A light sensor has to see whether a module sits in the nest at the rear of a turning dial, and this part carries it on a flat deck. Heights count from the deck and radii from the dial's axis: the disc's rim turns at 180 mm radius, the nests' tops are at 104 mm and the modules' tops at 110 mm, and a cylinder flange on the deck reaches out to 178 mm. The sensor looks inwards along a beam 108 mm high, 25 mm above its own 32 x 16 mm base, which is centred at 192 mm radius with its long side along the rim and has two M3 holes 24 mm apart; it weighs 14 g, and four stands are needed a year.

The beam's height less the sensor's 25 mm fixes the stand at 83 mm. The load is only 14 g, so the shape follows the space.

- **Column:** 32 x 16 mm, the size of the sensor's base. Its inner face lies at 184 mm radius, 4 mm outside the turning rim. Two blind M3 threads in the top take the sensor.
- **Foot:** 68 mm long and 8 mm thick, spread along the rim and no deeper than the column. It therefore clears the cylinder flange by 6 mm. Two M5 holes 54 mm apart are open to a key from above.

It is milled from one block of 6061-T6 as an upside-down T, with 4.5 mm radii where column and foot meet. One piece has no joint that could let the beam drift.

Without its four holes the stand could neither be screwed to the deck nor carry the sensor. Two 5.5 mm holes run through the foot for the M5 screws, 27 mm to either side of the middle, and two M3 threads go into the top, 12 mm to either side. The threads are 7 mm deep, in 2.5 mm holes drilled 8 mm deep. All four lie midway across the 16 mm depth.

The part in build123d (millimetres):

```python
"""Sensor stand. The origin lies on the deck at 192 mm radius; x runs along the rim, y towards the dial's axis, z up."""

from collections import defaultdict
from build123d import *

BACK = (0, 1, 0)
DOWN = (0, 0, -1)
CUT = Mode.SUBTRACT
PART_H = 10
BEAM = 60
TOP_Z = 770
DECK_T = 20
DECK_Z = TOP_Z + BEAM + DECK_T
DIAL_Z = 940
NEST_H = 14
POCKET = 4
PICK_Z = DIAL_Z + NEST_H - POCKET
LENS_Z = 25


def outline(*corners):
    """A closed outline; a corner with a third number is rounded to that radius."""
    turn = sum(a[0] * b[1] - b[0] * a[1] for a, b in zip(corners, corners[1:] + corners[:1]))
    with BuildSketch() as sketch:
        Polygon(*[c[:2] for c in (corners if turn > 0 else corners[::-1])], align=None)
        for x, y, r in (c for c in corners if len(c) == 3):
            fillet(sketch.vertices().sort_by_distance((x, y, 0))[0], r)
    return sketch.sketch


def along_y(sketch, y0, y1, mode=Mode.ADD):
    """Extrudes a sketch in x and z."""
    extrude(Plane.XZ.offset(-y0) * sketch, amount=y1 - y0, dir=BACK, mode=mode)


class Bore:
    """A hole of the piece: its mouth, the way in, and "clear" or "tap"."""
    sink_d = sink = 0  # none is counterbored

    def __init__(self, at, way, kind, d, depth, through=True, pitch=0):
        self.at, self.way, self.kind, self.d = at, way, kind, d
        self.depth, self.through, self.pitch = depth, through, pitch


HOLES = defaultdict(list)


def pilot_depth(hole):
    """How deep the drill runs, at its full diameter, under a blind thread or dowel seat."""
    return hole.depth + (2 * hole.pitch or 1)


def pilot_d(hole):
    """The drill that goes before the tap or the reamer."""
    return round(hole.d - (hole.pitch or (0.2 if hole.through else 0.1)), 1)


def holes(piece):
    """Cuts the piece's hole patterns, with their counterbores and the pilots of blind threads."""
    patterns, lead = defaultdict(list), 0.02
    for hole in HOLES[piece]:
        mouth = Plane(hole.at, z_dir=hole.way).offset(-lead).location
        patterns[hole.d, hole.depth + lead * hole.through].append(mouth)
        if hole.sink:
            patterns[hole.sink_d, hole.sink].append(mouth)
        if hole.kind in ("tap", "ream") and not hole.through:
            patterns[pilot_d(hole), pilot_depth(hole)].append(mouth)
        if hole.kind == "clear" and not hole.through and hole.d > 5:
            with Locations(mouth * Pos(0, 0, lead + hole.depth)):
                Cone(hole.d / 2, 0, 0.3 * hole.d, align=(Align.CENTER, Align.CENTER, Align.MIN), mode=CUT)  # the drill's point
    for (d, depth), mouths in patterns.items():
        with Locations(*mouths):
            Cylinder(d / 2, lead + depth, align=(Align.CENTER, Align.CENTER, Align.MIN), mode=CUT)


NEST_STAND_H = PICK_Z + PART_H - 2 - LENS_Z - DECK_Z
piece = "Sensor stand"
high = NEST_STAND_H
HOLES[piece] += [Bore((x, 0, 8), DOWN, "clear", 5.5, 8) for x in (-27, 27)]  # for the M5 screws into the deck
HOLES[piece] += [Bore((x, 0, high), DOWN, "tap", 3, 7, False, 0.5) for x in (-12, 12)]  # M3, for the sensor

with BuildPart() as part:
    along_y(outline((-34, 0), (34, 0), (34, 8), (16, 8, 4.5), (16, high), (-16, high), (-16, 8, 4.5), (-34, 8)), -8, 8)
    holes(piece)

result = part.part
```
